A deck chair's back is held up by a 25 mm round bar that lies across the two seat rails and pushes along them. This part stops the bar on one rail. It is fixed in a 12 mm socket in the top of a 38 mm bamboo rail with a 22 mm bore; the socket's floor is 14 mm past the rail's axis. The bar touches it 12.5 mm above the rail and pushes with 426 N, or 852 N if the stop on the other rail carries nothing. The user lifts the bar over it by hand, and the bar must also drop in easily between this stop and the next, 110 mm along. With eight to a chair, 16,000 are needed each year, for outdoor use.

The bar must not ride over the stop, so the peg stands 28 mm proud: 3 mm above the top of the bar and 15.5 mm above its middle. The top edge is rounded to 3 mm, because the bar is dragged over it.

Below, it narrows to an 11.9 mm tenon with a chamfered tip, which is glued in. The tenon crosses the bore and enters the far wall by 2.5 mm, so both walls hold it upright. Its weakest section is at the rail's surface: 426 N × 12.5 mm gives 32 MPa, and 64 MPa if this peg takes everything. Solid bamboo breaks at 105 or more.

The head is 23 mm across. Its square shoulder is to stand on the rail and set the height, and 87 mm stays free between neighbours for the 25 mm bar. A 33 mm tenon would meet the socket's floor just as the shoulder lands, so glue under the tip or a socket drilled slightly shallow would hold the shoulder off the rail. The tenon is therefore 32.5 mm long, which leaves 0.5 mm under its tip. It is a plain turned piece, made from dowel in one clamping and stained.

The part in OpenSCAD (millimetres):

```openscad
// Peg, lying along X: its head points to +X, and X = 0 is on the rail's axis.

$fn = 96;

PEG_D = 23;
EDGE_R = 3;
CHAMFER = 1;
GLUE_PLAY = 0.1;
PEG_SOCKET_D = 12;  // slim, to leave the seat rail its strength
PEG_FLOOR = 14;
PEG_TIP = PEG_FLOOR - 0.5;  // short of the socket's floor, so that the shoulder lands first
SEAT_D = 38;
PEG_HEIGHT = 28;

top = SEAT_D / 2 + PEG_HEIGHT;

// From the tip to the square shoulder, which stands on the rail. Points are [radius, length].
function peg_tenon() =
    let (r = (PEG_SOCKET_D - GLUE_PLAY) / 2)
    [[r - CHAMFER, -PEG_TIP], [r, CHAMFER - PEG_TIP], [r, SEAT_D / 2], [PEG_D / 2, SEAT_D / 2]];

// The rounded edge of the head.
function head_edge() =
    [for (a = [0 : 360 / $fn : 90])
        [PEG_D / 2 - EDGE_R + EDGE_R * cos(a), top - EDGE_R + EDGE_R * sin(a)]];

module peg() {
    rotate([0, 90, 0])
        rotate_extrude()
            polygon(concat([[0, -PEG_TIP]], peg_tenon(), head_edge(), [[0, top]]));
}

peg();
```
